A 57 mm stepper stands on top of the robot's vertical axis. Design what carries it and lines it up with the ball screw.

Datum: the top end of the axis body (y 0, upward negative), its back face (z 0) and centreline.
- The body is 64 mm wide, with M3 threads at (x ±27.5, z 4.5) and (±28, 33.5), a round 3 mm dowel at (−18, 4) and a 3 mm diamond pin at (18, 4), relieved along x to take up pitch error.
- The screw's axis is at z 36.
- The motor has a 38.1 mm pilot, four M4 screws on a 47.14 mm square and a shaft 21 mm long.
- The coupling is 25 mm in diameter. Its upper hub sits from y −1 to 9 and should hold nearly its full length of shaft.

The motor weighs 1.1 kg and gives 2.2 N m. Separate bearings take the screw's thrust. 200 a year.

Without thrust to carry, this piece mainly has to align two axes. I mill a plain block of 6061-T6, 64 × 66 × 13 mm, and bore the pilot in the same set-up as the dowel holes.

The thickness follows from the motor's shaft. Of its 21 mm, 13 pass through the plate and 8 reach below it. That puts 9 mm of shaft into the 10 mm hub. A thicker plate would take away grip.

The pilot goes right through at 38.1 mm, so the top of the 25 mm coupling turns freely inside it. The height of 66 mm supports the whole motor face, which ends at z 64.5.

Some of the body screws lie under the motor, so all four heads are sunk 3.5 mm. The motor's M4 threads run through the plate. It is anodised black.

CAD program (CadQuery, mm):

```python
"""Z motor plate."""

import cadquery as cq

CLEARANCE = {3: 3.4, 4: 4.5, 5: 5.5}
COUNTERBORE = {3: 6, 4: 7.5, 5: 9.5}
LEAD_IN = 0.4
DOWEL_D = 3
DOWEL_SLIP = 0.03


def symmetric(half):
    return [*half, *[(-x, z) for x, z in reversed(half)]]


MOTOR_HOLES = 47.14 / 2
MOTOR_PILOT = 38.1
Z_HALF = 32
Z_AXIS = 36
Z_HEAD_T = 13
Z_HEAD_H = 66
Z_PORTS, Z_DOWELS = symmetric([(27.5, 4.5), (28, 33.5)]), symmetric([(18, 4)])

slip_d = DOWEL_D + DOWEL_SLIP

result = (
    cq.Workplane("XY", origin=(0, -Z_HEAD_T, 0))
    .box(2 * Z_HALF, Z_HEAD_T, Z_HEAD_H, centered=(True, False, False))
    .copyWorkplane(cq.Workplane("XZ", origin=(0, -Z_HEAD_T, 0)))
    # body
    .pushPoints(Z_PORTS)
    .cboreHole(CLEARANCE[3], COUNTERBORE[3], 3.5)
    # dowels
    .pushPoints(Z_DOWELS)
    .cskHole(slip_d, slip_d + 2 * LEAD_IN, 90)
    # pilot
    .center(0, Z_AXIS)
    .cskHole(MOTOR_PILOT, MOTOR_PILOT + 2 * LEAD_IN, 90)
    # motor
    .rarray(2 * MOTOR_HOLES, 2 * MOTOR_HOLES, 2, 2)
    .hole(4)
)
```
